A control valve stands beside an air cylinder on a vehicle. One piece must both carry the valve and pass air between the two.

- Cylinder port: Rp 1/4, 10.4 mm of full thread. The barrel bulges 1.5 mm past the port's face.
- Valve port: Rp 1/4, 10 mm of full thread, facing the cylinder port on the same axis.
- Next to it, an elbow stands 29.5 mm out of the valve's face toward the barrel. Keep at least 3 mm between them.
- The valve with its fittings weighs at most 0.28 kg, about 60 mm from the cylinder port's face. Road shocks reach 10 g.
- Air up to 10 bar, 0.29 l/s at cylinder pressure; damp surroundings.
- The valve is turned on until it lies along the barrel, and must then be tight.
- 5,000 a year.

Clearance sets the length. The elbow, the barrel's bulge and the 3 mm gap need 34 mm between the two faces. I take 36 mm, which leaves 5 mm of air. With 8.5 mm screwed into each port, inside the full thread of both, the nipple is 53 mm long.

It is brass tube, turned to pipe size and threaded R 1/4 at both ends. Brass threads cleanly and stands damp. A taper thread with sealant tightens over a range of turns, so the valve can stop where it should.

The 8 mm bore has 50 mm² of area, so 0.29 l/s passes at about 6 m/s. Under the thread's root 1.7 mm of wall remains. A 10 g shock on 0.28 kg is 27 N at 60 mm, or 1.6 N·m, which on 112 mm³ gives about 15 MPa.

The model, in CadQuery:

```python
"""Nipple."""

import cadquery as cq

PIPE_4_D = 13.157
NIPPLE_LEN = 53
NIPPLE_BORE = 8

result = (
    cq.Workplane("XY")
    .circle(PIPE_4_D / 2)
    .extrude(NIPPLE_LEN)
    .faces("<Z or >Z")
    .chamfer(1)
    .cut(cq.Workplane("XY").circle(NIPPLE_BORE / 2).extrude(NIPPLE_LEN))
)
```
